Network ports get renamed, so every port on this panel needs its own field to write on.
- The field goes on a black powder-coated steel front, above its port. Ports are 16.6 mm apart.
- Measured up from the roof of the plug's opening, the flat steel runs from 7.3 mm, where a cut-out ends, to 19.2 mm, where the plate bends.
- Writing space of at least 12 x 6 mm, for pen or pencil.
- Twelve neighbouring fields should go on in one movement.
- 24 on each panel; 1.2 million a year.

Pen and pencil need a matt surface, and bare powder coat is black, so I choose white matt PET film with adhesive, 0.15 mm thick.

The field is 15.5 x 8 mm. At a port pitch of 16.6 mm this leaves 1.1 mm between neighbours, enough to see which field belongs to which port. Centred 12.3 mm above the opening's roof, it runs from 8.3 to 16.3 mm, clear of both the cut-out and the bend.

All fields are equal rectangles, so a flexible die, its edges machined from one steel sheet, can cut them at the port pitch and one transfer tape can lay down twelve together. A steel-rule die won't do: its rules are 0.7 mm thick, and with cuts 1.1 mm apart only 0.4 mm of board would stand between them. The corners have a 0.5 mm radius, because sharp corners of film peel first.

CAD program (CadQuery, mm):

```python
"""Port label."""

import cadquery as cq

FILM = 0.15
LABEL_R = 0.5
FIELD_L = 15.5
FIELD_W = 8

result = (
    cq.Workplane("XY")
    .rect(FIELD_L, FIELD_W)
    .extrude(FILM)
    .edges("|Z")
    .fillet(LABEL_R)
)
```
